In a robotic mower the cutter motor sits in a round plastic cup, which slides up and down through the floor of the sealed chassis to set the height of cut. This part closes the gap between the two.

- Chassis: an upright collar round the opening, 92.2 mm outside, 87.1 mm inside, standing 6 mm above the floor.
- Cup: slides 40 mm. It is tapered, so at the collar's top its diameter varies from 82.7 to 83.4 mm. It may sit a few tenths off-centre.
- Two guide bosses stand beside the collar, their nearest faces 51 mm from the axis.
- Hose spray and wet clippings come from below; the inside must stay dry.
- The cup is moved by hand, a few times a season.

Yearly need: 20,000.

The seal has to follow a cup that changes by 0.7 mm in diameter and isn't quite centred. An O-ring in a groove has too little give for that, so this is a lip. NBR suits a wiping seal and is pressed in a simple two-part mould.

The lip's edge has a diameter of 80.8 mm as moulded, which is 0.9 to 1.3 mm a side less than the cup over the whole stroke. It thins from 1.6 mm at the collar to 0.9 mm at the edge, and bends there without gripping the cup hard.

The rest is a band, 3.5 mm thick, that hangs 5 mm down the outside of the collar. Its bore is 92 mm, so the collar hardly stretches it and the lip keeps its size. The band leaves room for a 3.6 mm cable tie, which makes the joint tight. At a radius of 49.5 mm it passes the guide bosses.

The model, in build123d:

```python
"""Cup wiper. z: up, along the collar's axis; the origin lies 94 mm below the collar's top, so the chassis floor is at z = 88."""

from build123d import *

COLLAR_R, COLLAR_Z, WIPER_T, LIP_R = 43.5, 94, 3.5, 40.4  # as fitted, the lip grips the cup by 0.8 to 1.1 a side
WIPER_GRIP = COLLAR_R + 2.5  # the tie seals the band, so it is hardly stretched and the lip keeps its size

back, top = WIPER_GRIP + WIPER_T, COLLAR_Z + 1.6
with BuildPart() as wiper:
    with BuildSketch(Plane.XZ):
        Polygon((WIPER_GRIP, COLLAR_Z - 5), (back, COLLAR_Z - 5), (back, top), (LIP_R, top), (LIP_R, top - 0.9), (COLLAR_R, COLLAR_Z), (WIPER_GRIP, COLLAR_Z), align=None)
    revolve()

result = wiper.part
```
